This piece bridges the gap between a mower's chassis and the rear half of its track beam. Take the track's centre line as y = 0, with the chassis toward -y, and x rearward from the machine's datum.

The chassis' outer face is at y -85, and offers a leg from x 107 to 263. The beam is two upright plates, 5 mm thick, with inner faces at y ±34; your piece lies on their top edges. They step outward ahead of x 107.5. Two upright gussets stand on your piece, at x 122 and 240, and run from the chassis to y 20.

The rear wheel turns on an axle at x 350, 30 mm below the beam's top. It is 164 mm across, and its hub is 50 mm wide and 62 mm across. On a side slope the track may put 2.5 kN through this joint. Make 800 a year, to suit either side.

A flat 5 mm plate of S235, laser-cut, closes the beam and reaches the chassis in one piece. Turned over, it fits the other side.

Its body runs from x 115, clear of the beam's step, to x 255, and from the chassis to the beam's outer face at y 39. Alone it could not carry the load: 2,500 × 85 / (140 × 25 / 6) = 364 MPa, against a yield of 235. The gussets take that bending, and the plate ties their feet to both beam plates.

Behind x 255 it divides into two 12 mm flanges that follow the beam plates to the axle. The 54 mm gap between them leaves 2 mm on each side of the hub, whose top stands 1 mm above the beam. At the height of the plate's underside the rim begins near x 274, about 19 mm behind the gap's closed end. All corners have a 3 mm radius.

The part in CadQuery (millimetres):

```python
"""Rear cap."""

import cadquery as cq

PLATE = 5
BODY_Y = 375
TRACK_Y = 460
HUB_W = 50
REAR_X = 350
SHORT_SPACER = 5
FORK_T = 3
SHIM_T = 1
IDLER_HALF = HUB_W / 2 + SHORT_SPACER + FORK_T
BEAM_IN = IDLER_HALF + SHIM_T
REAR_CAP = (115, 255)
CAP_GAP = 54


def beam_cap(closed, step, fork, tip):
    """About the track's centre line; it reaches to the chassis at -y from closed to step, and is open for the idler from fork to tip. Turned over, it suits the other side."""
    chassis, edge, gap = BODY_Y - TRACK_Y, BEAM_IN + PLATE, CAP_GAP / 2
    return (
        cq.Workplane("XY")
        .polyline([
            (closed, chassis), (closed, edge), (tip, edge), (tip, gap), (fork, gap),
            (fork, -gap), (tip, -gap), (tip, -edge), (step, -edge), (step, chassis),
        ])
        .close()
        .extrude(PLATE / 2, both=True)
        .edges("|Z")
        .fillet(3)
    )


def make_rear_cap():
    return beam_cap(REAR_CAP[0], REAR_CAP[1], REAR_CAP[1], REAR_X)


result = make_rear_cap()
```
